Turning this nut by hand opens and closes the jaws of a gear puller. It moves a collar along the cylinder, both ways, while the collar itself does not turn.

Measured forward from the collar's front face:
- The cylinder's thread is Tr80 x 4. At the widest opening, 49 mm of it are left in front of the collar.
- The collar has a sleeve 14 mm long, with a flange 93.8 mm across from 8.5 mm to its end.
- Behind that flange lies a split retaining ring, 8.3 mm thick, threaded M97 x 1.5 outside. It must be screwed in up to a stop that leaves the collar free to turn, with 0.1 mm of end play each way.

Loads along the axis: the collar presses forward with up to 294 kN, or pulls back through the retaining ring with 135 kN, and 255 kN if the work sticks.

Links pass outside, so keep within 115 mm diameter. Greasy hands, rain and grit. 1,000 a year.

The nut has to be a screw at one end and a housing at the other. It is 33 mm long and 105 mm across, turned from 42CrMo4 tube, hardened to 45 HRC and phosphated.

The front holds four full turns of Tr80 × 4. Bearing 2 mm deep, they offer about 1,960 mm², so 294 kN gives 150 MPa.

The rear is bored in steps. The M97 × 1.5 thread ends at a shoulder 8.3 mm deep, which stops the retaining ring flush with the nut's rear face. Behind the shoulder a 94 mm bore, down to 14 mm, gives the flange room to turn.

Around the thread relief the wall is only 3.8 mm. Its 1,208 mm² carry 135 kN at 112 MPa on average, and 211 MPa if the work sticks. The relief has 0.5 mm corner radii because this load passes right beside them.

Two shallow grooves mark off a band for the hand. They run round the nut, though, and alone would let greasy hands slip. So 24 flutes run back from the front face, 17 mm long, 6.1 mm wide and 1.5 mm deep. Fingertips press into them, and the grease and grit that would fill a fine knurl wipe out. An 8 mm end mill cuts them from the front, before hardening. They end 2 mm in front of the flange's bore, so the thin wall stays plain. Both ends of the Tr thread are chamfered for an easy start.

The part in CadQuery (millimetres):

```python
"""Adjusting nut, built along z, which points forward. The collar's front face is at z = 35, the nut's rear face at z = 35.1."""

from math import radians, tan
import cadquery as cq

THREAD_D, PITCH, THREAD_DEPTH, FLANK = 80, 4, 2.25, 15  # ISO 2904 Tr80 x 4
COLLAR_T = 35
NUT_D, NUT_T, NUT_GROOVE = 105, 33, 0.5
SLEEVE_D, SLEEVE_L, THRUST_D, GROOVE_R = 89, 14, 94, 0.5  # the sleeve turns, greased, in retainer and nut
RETAINER_D, RETAINER_T, RETAINER_RELIEF = 97, 8.3, 2.3  # M97 x 1.5
THREAD_PLAY = 0.2
END_PLAY = 0.1
NUT_FACE = COLLAR_T + END_PLAY
RETAINER_SEAT = NUT_FACE + RETAINER_T
NUT_OUTSIDE = [(NUT_D / 2 - 0.8, NUT_FACE), (NUT_D / 2, NUT_FACE + 0.8), (NUT_D / 2, NUT_FACE + NUT_T - 0.8), (NUT_D / 2 - 0.8, NUT_FACE + NUT_T)]
NUT_INSIDE = [
    (THREAD_D / 2 + 0.5, NUT_FACE + NUT_T), ((THREAD_D - PITCH) / 2, NUT_FACE + NUT_T - 1.5), ((THREAD_D - PITCH) / 2, NUT_FACE + SLEEVE_L + 1.5),
    (THREAD_D / 2 + 0.5, NUT_FACE + SLEEVE_L), (THRUST_D / 2, NUT_FACE + SLEEVE_L), (THRUST_D / 2, RETAINER_SEAT - 1), (RETAINER_D / 2, RETAINER_SEAT - 1), (RETAINER_D / 2, NUT_FACE)]
NUT_RELIEF_D = RETAINER_D + 0.4
NUT_GROOVES = [NUT_FACE + NUT_T * k / 3 for k in (1, 2)]
FLUTES, FLUTE_R, FLUTE_DEPTH = 24, 4, 1.5  # a hold for greasy hands
FLUTE_END = NUT_FACE + SLEEVE_L + 2  # in front of the thin wall


def rounded_band(d1, d2, z, width, radius=GROOVE_R):
    """The section of a loaded groove."""
    return (
        cq.Sketch()
        .polygon([(d1 / 2, z), (d2 / 2, z), (d2 / 2, z + width), (d1 / 2, z + width), (d1 / 2, z)])
        .vertices()
        .fillet(radius)
    )


def groove_width(r):
    """The width of the Tr groove in the nut at radius r."""
    return PITCH / 2 - 2 * (r - THREAD_D / 2 + PITCH / 4) * tan(radians(FLANK)) + THREAD_PLAY


def thread_turn():
    """One turn of the Tr groove, from z = 0."""
    crest = (THREAD_D - PITCH) / 2
    top, root = crest - 0.3, crest + THREAD_DEPTH
    helix = cq.Workplane(obj=cq.Wire.makeHelix(PITCH, PITCH, crest))
    return (
        cq.Workplane("XZ")
        .polyline([(r, way * groove_width(r) / 2) for r, way in ((top, -1), (root, -1), (root, 1), (top, 1))])
        .close()
        .sweep(helix, isFrenet=True)
    )


nut = cq.Workplane("XZ").polyline(NUT_OUTSIDE + NUT_INSIDE).close().revolve(360, (0, 0, 0), (0, 1, 0))

relief = (
    cq.Workplane("XZ")
    .placeSketch(rounded_band(SLEEVE_D, NUT_RELIEF_D, RETAINER_SEAT - RETAINER_RELIEF, RETAINER_RELIEF))
    .revolve(360, (0, 0, 0), (0, 1, 0))
)
nut = nut.cut(relief)

outer_grooves = (
    cq.Workplane("XZ")
    .pushPoints([(NUT_D / 2, z) for z in NUT_GROOVES])
    .circle(NUT_GROOVE)
    .revolve(360, (0, 0, 0), (0, 1, 0))
)
nut = nut.cut(outer_grooves)

flutes = (
    cq.Workplane("XY", origin=(0, 0, FLUTE_END))
    .polarArray(NUT_D / 2 + FLUTE_R - FLUTE_DEPTH, 0, 360, FLUTES)
    .circle(FLUTE_R)
    .extrude(NUT_T)
)
nut = nut.cut(flutes)

groove = thread_turn().val()
thread = (
    cq.Workplane("XY")
    .pushPoints([(0, 0, z) for z in range(COLLAR_T + 2 * PITCH, COLLAR_T + NUT_T + PITCH, PITCH)])
    .eachpoint(lambda loc: groove.moved(loc))
)
result = nut.cut(thread)
```
